A drone's two-bladed folding propeller is held between an upper and a lower plate, and one design should serve for both. With the rotor's axis as datum, a 19.9 mm shaft head centres the lower plate, four M6 screws pass through at 11 mm along and 13 mm across, and each blade swings 50 mm out on a bolt whose shoulder is 10 mm in diameter and 25 mm long, between friction washers 32 mm in diameter, with the plates 14 mm apart. At peak thrust each blade pulls outward with about 6.5 kN, shared by the two plates; the plates live outdoors in spray mist, and 64,000 are needed a year.

Each plate takes 3.25 kN at either end, and the two pulls cancel through it, so it is a tie bar with holes. A flat blank in 6061-T6 suits that, and at this volume it comes from a progressive die.

The plate is 6 mm thick. The bolt's shoulder fills the upper plate and the 14 mm gap, which leaves 5 mm of it in the lower plate: 3.25 kN on 50 mm² is 65 MPa. Beside the pivot the plate is 37 mm wide, less the 10 mm hole, which gives 20 MPa. Across the middle it is 46 mm wide, less the 20.1 mm hole for the shaft head, which gives 21 MPa. The taper therefore keeps both sections about equally loaded.

The ends reach 17 mm past the pivots and are rounded, so the washers' 16 mm radius is backed all round and the blades' friction stays even.

The centre and screw holes are punched, but only 3.7 mm of metal lies between them, well under the plate's 6 mm thickness, and punching the screw holes pushes it inward. The centre hole is therefore punched first, at 19 mm, and bored to 20.1 mm in the clamping in which the pivots are reamed. The pivots are reamed afterwards, because their play would let the blades shift and unbalance the rotor. The outline is symmetrical, so the plate fits either way up.

The part in FreeCAD (millimetres):

```python
"""Clamp plate."""

import FreeCAD as App
import Part
from FreeCAD import Vector

SIDES = (1, -1)
CLEAR = {3: 3.4, 4: 4.5, 5: 5.5, 6: 6.6, 8: 8.4}
PLATE_T = 6
BLADE_X = 50
BLADE_PIN = 10
HUB_SCREWS = [(a * 11, b * 13) for a in SIDES for b in SIDES]


def mirrored(half):
    """The corners of an outline that is symmetric about its second axis."""
    return [*half, *((-u, *rest) for u, *rest in reversed(half) if u)]


def pad(corners, thickness):
    """Extrudes an outline with corners (u, v, radius) up from the XY plane."""
    points = [Vector(u, v, 0) for u, v, radius in corners]
    solid = Part.Face(Part.makePolygon(points + points[:1])).extrude(Vector(0, 0, thickness))
    for size in sorted({radius for u, v, radius in corners}):
        middles = [Vector(u, v, thickness / 2) for u, v, radius in corners if radius == size]
        edges = [e for e in solid.Edges if any(e.CenterOfMass.distanceToPoint(m) < 0.01 for m in middles)]
        solid = solid.makeFillet(size, edges)
    return solid


def flat_piece(corners, thickness, holes):
    """A blank of sheet with its holes, given as {diameter: places}."""
    blank = pad(corners, thickness)
    for d, spots in holes.items():
        for x, y in spots:
            blank = blank.cut(Part.makeCylinder(d / 2, thickness + 2, Vector(x, y, -1)))
    return blank


CLAMP_PLATE = mirrored([(20, -23, 20), (BLADE_X + 17, -16, 15), (BLADE_X + 17, 16, 15), (20, 23, 20)])
CLAMP_HOLES = {
    CLEAR[6]: HUB_SCREWS,
    20.1: [(0, 0)],
    BLADE_PIN: [(a * BLADE_X, 0) for a in SIDES],  # ream
}

result = flat_piece(CLAMP_PLATE, PLATE_T, CLAMP_HOLES)
Part.show(result)
```
